Four of these, 800 a year, hold an electric cylinder's front flange and bearing housing together across a 212 mm barrel. Taking the barrel's front end as datum, each engages an M16 nut whose bearing face lies 9 mm in front and whose 20 mm of thread runs forward from there, and an M16 hole in the housing that starts 212 mm behind and is threaded 28 mm deep. Each keeps about 25 kN of clamping force and sees up to 15 kN more when the cylinder pushes with 60 kN. They are screwed into the housing before the flange goes on, have only 0.5 mm of space to the barrel, and stand in the open air of a factory.

Even if clamp and load simply add up, 40 kN on M16's 157 mm² is 255 MPa, so tempered 42CrMo4 has a good margin. The rod is cut from 16 mm bright bar and needs no turning between its threads; zinc plating protects it in the open.

At 266 mm it reaches 26 mm into the housing, short of the thread's end, and 19 mm into the nut. Both threads are 30 mm long. The long free length helps: 221 mm of rod stretches about 0.13 mm under 25 kN, so slight settling costs little clamp.

No spanner flats are needed on a rod so close to the barrel. An 8 mm hexagon socket in the front end drives it in. It lies inside the nut's thread but ends ahead of the bearing face, where the full load acts on a solid section.

The model, in OpenSCAD:

```openscad
// Tie rod. z = 0 is its front end, 28 mm in front of the barrel's front end; z runs back towards the housing.

$fn = 96;
eps = 0.01;

THREAD_START = 1.5;
DRILL_POINT = 140;
FLANGE_H = 40;
BARREL_L = 212;
TIE_D = 16;
TIE_IN = 26;
// the socket that drives a tie rod into the housing
TIE_HEX = 8;
TIE_SOCKET = 8;
TIE_PILOT = 8.2;
TIE_PILOT_L = 9;
TIE_NUT_L = 30;
TIE_NUT_PILOT_L = 10;
TIE_SEAT = 31;
TIE_START = TIE_SEAT - TIE_NUT_L + TIE_NUT_PILOT_L + 1;
TIE_L = FLANGE_H - TIE_START + BARREL_L + TIE_IN;

// Height of a drill's point.
function point_of(d, angle = DRILL_POINT) = d / 2 / tan(angle / 2);

// A cylinder from z = 0 up, chamfered at both ends.
module chamfered_rod(d, l, c) {
    rotate_extrude()
        polygon([
            [0, 0], [d / 2 - c, 0], [d / 2, c],
            [d / 2, l - c], [d / 2 - c, l], [0, l]
        ]);
}

// A drill that enters at z = 0 and goes up.
module drill(d, depth, angle = DRILL_POINT) {
    rotate_extrude()
        polygon([
            [0, -eps], [d / 2, -eps], [d / 2, depth],
            [0, depth + point_of(d, angle)]
        ]);
}

module hexagon(flats) {
    circle(d = flats / cos(30), $fn = 6);
}

difference() {
    chamfered_rod(TIE_D, TIE_L, THREAD_START);
    drill(TIE_PILOT, TIE_PILOT_L);
    translate([0, 0, -eps])
        linear_extrude(TIE_SOCKET + eps)
            hexagon(TIE_HEX);
}
```
